This part bolts under a skateboard deck and holds the steering parts.

- Datum: centre of the screw pattern, on the deck face. Rear is towards the board's middle.
- Deck: four 10-32 screws on 41.3 × 54 mm; footprint within 60 × 85 mm.
- Point P: 14.4 mm behind the datum, 38.8 mm below.
- Steel kingpin through P, its top leaning 15° rearwards. Hexagon head 14.3 mm across flats, 4.5 mm tall, seated 29.4 mm from P and sunk below the deck face. Under it, 14.5 mm of splines, 10.1 mm over the crests; they must not turn.
- Washer with a 21.5 mm flat floor, square to the kingpin, 13.7 mm from P.
- Plastic cup, 16.1 mm across, on a 45° line rising forwards from P. Mouth 35.5 mm from P; 8.5 mm deep plus a 118° point.
- Loads, at the axle's centre, 10 mm ahead of the datum and 52.5 mm below: 3,000 N upwards in landings; or 1,000 N with 500 N sideways and 100 Nm of roll.
- 50,000 a year, outdoors.

Two sloping seats on a flat plate suit a casting, and 50,000 a year pays for a metal die. I pour A356 by gravity and treat it to T6, since untreated it yields at about 95 MPa.

The plate is 54 × 76 × 5 mm. One block carries both the cup's housing and the kingpin's boss, with 4° of draft and 3 mm root fillets. A hollow from the deck side lightens the housing.

The kingpin hole is drilled 9.6 mm, so the splines cut 0.25 mm a side. The head's pocket narrows to 14.8 mm, which leaves 0.25 mm beside each flat and stops the head if the splines wear. The socket is drilled at 45°, and a 16.6 mm scallop in the boss lets that drill pass.

The fillets and the kingpin hole's mouth may reach yield under the roll load, so I would proof load the first samples.

CAD program (FreeCAD, mm):

```python
"""Baseplate.

The origin is the middle of the plate's deck face, 1.5 mm ahead of the brief's datum; y points to the rear, z up.
"""

import FreeCAD as App
import Part
from FreeCAD import Vector
from math import hypot, radians, tan

HEIGHT = 52.5  # deck face to axle centre
RAKE = 15  # of the kingpin, from square to the deck
PIVOT_ANGLE = 45  # pivot axis to the deck; it runs through point P
RING_BACK, RING_UP = 20, 19.5  # point P from the axle, across and along the kingpin
MOUTH = 35.5
BEAM_R = 10.25
EDGE_R = 1.2  # outside edges
RING_WEB = 3
BARREL_H = 11
WASHER_T = 1.2
SOCKET_D, SOCKET_DEPTH, DRILL_POINT = 16, 8.5, 118
SOCKET_POINT = SOCKET_D / 2 / tan(radians(DRILL_POINT / 2))
PIN_HOLE = 9.6
PIN_MOUTH = 10.6
HEAD_SEAT = 29.4  # both seats lie along the kingpin from point P
BOSS_SEAT = RING_WEB / 2 + BARREL_H + WASHER_T
PLATE_W, PLATE_L, PLATE_T, PLATE_CORNER, PLATE_BACK = 54, 76, 5, 3.5, 8.5  # the plate's middle lies 8.5 behind the axle, so that a 13.5 socket passes the axle's housing to the front deck nuts
DECK_HOLES, DECK_HOLE_D, HOLES_BACK = (41.3, 54), 5.3, 1.5  # standard deck pattern, for 10-32 or M5 screws
DRAFT, ROOT_R, CORNER_R = 4, 3, 1.5
NOSE_W, TAIL_W, BLOCK_H = 22, 26, 30  # the block that gives pivot housing and kingpin boss
BROW, CHIN_L, MOUTH_LAND = 7, 8, 9.3  # the housing's front is upright down to the brow, then slopes to the chin
SADDLE, BOSS_R, BOSS_DRAFT, SCALLOP_D = 11, 11, 1.5, 16.6
POCKET, POCKET_Y, POCKET_ROOT = (15.5, 21, 6), 24.8, 0.8  # sinks the kingpin's head and holds two of its flats
POCKET_FLOOR = (14.8, 18, 5.5)  # round the kingpin; the rear wall leans with it, so that the head's corner passes
HOLLOW, HOLLOW_Y, HOLLOW_DEPTH = (14, 10, 3), -27.5, 7.5  # cores out the pivot housing from the deck side


def shift(y, z):
    return App.Placement(Vector(0, y, z), App.Rotation())


def tilt(angle):
    return App.Placement(Vector(0, 0, 0), App.Rotation(Vector(1, 0, 0), angle))


AXLE = shift(0, BEAM_R)
HANGER = AXLE * tilt(-RAKE)  # z along the kingpin
PLATE = AXLE * shift(PLATE_BACK, HEIGHT)
RING = shift(RING_BACK, RING_UP)  # point P; this and PIVOT are placed in the frame HANGER
PIVOT = RING * tilt(90 - PIVOT_ANGLE + RAKE)  # z along the stem
PLATE_PIN, PLATE_PIVOT = (PLATE.inverse() * HANGER * place for place in (RING, PIVOT))


def side(place, y, z):
    """A point of that frame in the side view."""
    point = place.multVec(Vector(0, y, z))
    return point.y, point.z


def rounded(width, length, radius):
    x, y = width / 2 - radius, length / 2 - radius
    centres = [(x, y), (-x, y), (-x, -y), (x, -y)]
    arcs = [
        Part.makeCircle(radius, Vector(cx, cy, 0), Vector(0, 0, 1), 90 * i, 90 * (i + 1))
        for i, (cx, cy) in enumerate(centres)
    ]
    edges = []
    for arc, following in zip(arcs, arcs[1:] + arcs[:1]):
        start = arc.valueAt(arc.LastParameter)
        end = following.valueAt(following.FirstParameter)
        edges += [arc, Part.makeLine(start, end)]
    return Part.Wire(edges)


def tapered(top, foot):
    """The solid between two outlines, with flat walls and conical corners."""
    faces = [Part.Face(top), Part.Face(foot)]
    for upper, lower in zip(top.Edges, foot.Edges):
        a, b = upper.valueAt(upper.FirstParameter), upper.valueAt(upper.LastParameter)
        c, d = lower.valueAt(lower.FirstParameter), lower.valueAt(lower.LastParameter)
        if isinstance(upper.Curve, Part.Circle):
            faces.append(Part.makeLine(a, c).revolve(upper.Curve.Center, Vector(0, 0, 1), 90))
        else:
            faces.append(Part.Face(Part.makePolygon([a, b, d, c, a])))
    return Part.Solid(Part.Shell(faces))


def tapered_rounded(width, length, radius, depth):
    """A rounded block down from the deck face, narrowed by the draft."""
    inset = depth * tan(radians(DRAFT))
    foot = rounded(width - 2 * inset, length - 2 * inset, radius - inset)
    return tapered(rounded(width, length, radius), foot.translated(Vector(0, 0, -depth)))


def trapezium(nose, tail, half, z):
    """An outline from half its width at the nose, half that at the tail and half its length."""
    corners = [(-nose, -half), (nose, -half), (tail, half), (-tail, half), (-nose, -half)]
    return Part.makePolygon([Vector(x, y, z) for x, y in corners])


def lowest_edges(shape):
    """The edges of the lowest face."""
    return min(shape.Faces, key=lambda face: face.CenterOfMass.z).Edges


def between(shape, low, high):
    """The edges that have their centre between two heights."""
    return [edge for edge in shape.Edges if low < edge.CenterOfMass.z < high]


def along_x(edge):
    return isinstance(edge.Curve, Part.Line) and abs(edge.Curve.Direction.x) > 0.999999


def baseplate_casting():
    half = PLATE_L / 2
    brow = half - BROW * tan(radians(DRAFT))
    chin, lip = (side(PLATE_PIVOT, way * MOUTH_LAND, MOUTH) for way in (-1, 1))
    boss_front, boss_back = (side(PLATE_PIN, way * BOSS_R, BOSS_SEAT) for way in (-1, 1))

    pocket_floor = rounded(*POCKET_FLOOR)
    pocket_floor.Placement = PLATE_PIN * shift(0, HEAD_SEAT)
    pocket = Part.makeLoft([rounded(*POCKET).translated(Vector(0, POCKET_Y, 0)), pocket_floor], True)
    pocket = pocket.makeFillet(POCKET_ROOT, lowest_edges(pocket))

    hollow = tapered_rounded(*HOLLOW, HOLLOW_DEPTH)
    hollow = hollow.makeFillet(CORNER_R, lowest_edges(hollow))
    hollow.translate(Vector(0, HOLLOW_Y, 0))

    plate = tapered_rounded(PLATE_W, PLATE_L, PLATE_CORNER, PLATE_T)

    # Pivot housing and kingpin boss: one tapered block, cut to its side view
    inset = BLOCK_H * tan(radians(DRAFT))
    flare = (TAIL_W - NOSE_W) / 2 / PLATE_L
    side_inset = inset * hypot(1, flare)  # across the plate, as the sides are askew
    block = tapered(
        trapezium(NOSE_W / 2, TAIL_W / 2, half, 0),
        trapezium(
            NOSE_W / 2 + flare * inset - side_inset,
            TAIL_W / 2 - flare * inset - side_inset,
            half - inset,
            -BLOCK_H,
        ),
    )
    outline = [
        (-half, -BLOCK_H), (-half, -BROW), (-brow, -BROW), (chin[0] - CHIN_L, chin[1]), chin, lip,
        (boss_front[0] - BOSS_DRAFT, -SADDLE), boss_front, boss_back,
        (brow, -BROW), (half, -BROW), (half, -BLOCK_H), (-half, -BLOCK_H),
    ]
    side_view = Part.Face(Part.makePolygon([Vector(-PLATE_W, y, z) for y, z in outline]))
    side_view = side_view.extrude(Vector(2 * PLATE_W, 0, 0))

    # A scallop in the boss's front lets the socket's drill and the cup pass
    scallop = Part.makeCylinder(SCALLOP_D / 2, MOUTH - SOCKET_DEPTH)
    scallop.Placement = PLATE_PIVOT

    body = plate.fuse(block).removeSplitter()
    roots = [
        edge for edge in between(body, -PLATE_T - 0.1, -PLATE_T + 0.1)
        if abs(edge.CenterOfMass.x) < TAIL_W / 2
    ]
    body = body.makeFillet(ROOT_R, roots).cut(side_view)
    corners = [edge for edge in between(body, -BLOCK_H, -(PLATE_T + BROW) / 2) if along_x(edge)]
    body = body.makeFillet(CORNER_R, corners)
    body = body.makeFillet(EDGE_R, between(body, -BLOCK_H, -EDGE_R))
    return body.cut(pocket).cut(hollow).cut(scallop)


casting = baseplate_casting()
# Drilled pivot socket and kingpin hole
socket = Part.makeCylinder(SOCKET_D / 2, 2 * SOCKET_DEPTH, Vector(0, 0, -SOCKET_DEPTH)).fuse(
    Part.makeCone(SOCKET_D / 2, 0, SOCKET_POINT, Vector(0, 0, SOCKET_DEPTH))
)
socket.Placement = PLATE_PIVOT * shift(0, MOUTH)
pin_hole = Part.makeCylinder(PIN_HOLE / 2, HEAD_SEAT).fuse(
    Part.makeCone(0, PIN_MOUTH / 2, PIN_MOUTH / 2, Vector(0, 0, HEAD_SEAT - PIN_MOUTH / 2))
)
pin_hole.Placement = PLATE_PIN

result = casting.cut(socket).cut(pin_hole)
for x in (-DECK_HOLES[0] / 2, DECK_HOLES[0] / 2):
    for y in (-DECK_HOLES[1] / 2, DECK_HOLES[1] / 2):
        result = result.cut(
            Part.makeCylinder(DECK_HOLE_D / 2, PLATE_T, Vector(x, HOLES_BACK + y, -PLATE_T))
        )

Part.show(result)
```
